The part joins a robot's forearm-roll reducer to its wrist fork and lets five leads through. Distances are along the roll axis from the reducer's output face. Angles run anticlockwise as seen from the fork, with 0° level on the arm's left.

- Output: 122 mm across, standing 5 mm out of the reducer's housing, eight M8 threads on a 104 mm circle, every 45° from the horizontal, and a 6 mm pin at 52 mm radius and 112.5°.
- A cable sleeve's rim, 64 mm across and 4 mm thick, lies on that face.
- Fork: its face is at 284 mm, with a 66 mm centring bore 6 mm deep. Four M8 screws arrive on an 86 mm circle, 22.5° to each side of the horizontal; a 6 mm dowel sits on the same circle at 67.5°.
- A rubber cable insert, 56 mm across and 15 mm thick, fits the fork end.
- A 4 mm gauge pin enters radially at 0°, 6 mm from the output's face.
- Everything stays within 80 mm radius.
- Load: bending of 360 N m at rest and 540 N m in a stop, 450 N m torque. Low weight matters.
- Make 120 a year.

Both ends must share one axis, so I turn the part in one piece from thick 6061-T6 tube. That wastes metal but avoids welds and their distortion.

The insert sets the bore at 56 mm. With a 70 mm outside, the section modulus is 19,900 mm³, and 540 N m gives 27 MPa. The thin body also leaves room beside it for screwdrivers.

Each end has a 128 mm flange. The rear one is recessed 3 mm over the output to centre on it, and again for the sleeve's rim. The front one has a 66 mm spigot for the fork.

The eight rear screws would be out of reach behind the front flange, so that flange has eight 14 mm holes in line with them; a 13 mm screw head passes on its driver. The fork's M8 threads lie between these holes. Pin, dowel and gauge holes are made in the same jig as the screw holes.

CAD program (FreeCAD, mm):

```python
"""Forearm tube."""

import math
import FreeCAD as App
import Part
from FreeCAD import Vector

FOREARM = 820
CLEAR = {3: 3.4, 4: 4.5, 5: 5.5, 6: 6.6, 8: 9, 10: 11, 12: 13.5, 16: 17.5}  # ISO 273 clearance holes
WRIST_GAUGE = 4
PLAY = 0.03  # the spigot is three times this smaller than its bore
UP, DOWN = Vector(0, 0, 1), Vector(0, 0, -1)


def ring(d, count, start=None):
    """Spots on a bolt circle; they straddle x unless start says otherwise."""
    turns = [math.radians((180 / count if start is None else start) + 360 * k / count) for k in range(count)]
    return [(d / 2 * math.cos(t), d / 2 * math.sin(t)) for t in turns]


def polar(centre, radius, angle):
    return centre[0] + radius * math.cos(math.radians(angle)), centre[1] + radius * math.sin(math.radians(angle))


def half_section(corners):
    """The face that is revolved about z, from (radius, height) corners."""
    points = [Vector(r, 0, z) for r, z in corners]
    return Part.Face(Part.makePolygon(points + points[:1]))


def holes(spots, z, d, depth, direction):
    """Plain holes from height z, at spots of the xy plane."""
    return [Part.makeCylinder(d / 2, depth, Vector(x, y, z), direction) for x, y in spots]


# strain wave reducer, hollow unit 40, 100 to 1, 265 N m, tilting moment 849 N m, bore 46
ROLL_FACE, ROLL_OUT = 33, 122
ROLL_OUT_PCD, ROLL_OUT_SCREW, ROLL_OUT_COUNT = 104, 8, 8
ROLL_PIN, ROLL_PIN_R = 6, 52
RECESS = 3
SEAT_4 = 253
OUTPUT_4_TURN = 22.5
TUBE_START = SEAT_4 + ROLL_FACE - FOREARM
FORK_BACK = -250
TUBE_D, TUBE_BORE, TUBE_FLANGE_D, TUBE_FLANGE, TUBE_SPIGOT = 70, 56, 128, 12, 66
TUBE_GAUGE = Vector(TUBE_FLANGE_D / 2, 0, TUBE_FLANGE / 2)
FORK_PCD = 86
FORK_SCREWS = [spot for spot in ring(FORK_PCD, 8) if abs(spot[1]) < 20]  # from inside the fork into the tube
FORK_DOWEL = polar((0, 0), FORK_PCD / 2, 67.5)
TUBE_ACCESS = 14
ROLL_SLEEVE_RIM = 64


def forearm_tube_section():
    """Along z from the output face of the roll reducer."""
    end, bore, tube, rim = FORK_BACK - TUBE_START, TUBE_BORE / 2, TUBE_D / 2, TUBE_FLANGE_D / 2
    spigot, pilot, sleeve = (TUBE_SPIGOT - 3 * PLAY) / 2, ROLL_OUT / 2, ROLL_SLEEVE_RIM / 2 + 0.1
    return [(pilot + 0.5, -RECESS), (rim, -RECESS), (rim, TUBE_FLANGE), (tube, TUBE_FLANGE), (tube, end - TUBE_FLANGE), (rim, end - TUBE_FLANGE), (rim, end), (spigot, end),
            (spigot, end + 4.5), (spigot - 0.5, end + 5), (bore + 1, end + 5), (bore, end + 4), (bore, 4), (sleeve, 4), (sleeve, 0), (pilot, 0), (pilot, 0.5 - RECESS)]


tube = half_section(forearm_tube_section()).revolve(Vector(0, 0, 0), Vector(0, 0, 1), 360)
front = FORK_BACK - TUBE_START
screws = ring(ROLL_OUT_PCD, ROLL_OUT_COUNT, 180 / ROLL_OUT_COUNT + OUTPUT_4_TURN)
pin = polar((0, 0), ROLL_PIN_R, 90 + OUTPUT_4_TURN)

tools = holes(screws, 0, CLEAR[ROLL_OUT_SCREW], TUBE_FLANGE, UP)
tools += holes([pin], 0, ROLL_PIN, TUBE_FLANGE, UP)
tools += holes(screws, front, TUBE_ACCESS, TUBE_FLANGE, DOWN)
tools += holes(FORK_SCREWS, front, 8, TUBE_FLANGE, DOWN)
tools += holes([FORK_DOWEL], front, 6, TUBE_FLANGE, DOWN)
tools.append(Part.makeCylinder(WRIST_GAUGE / 2, 5, TUBE_GAUGE, Vector(-1, 0, 0)))

for tool in tools:
    tube = tube.cut(tool)

result = tube.removeSplitter()
Part.show(result)
```
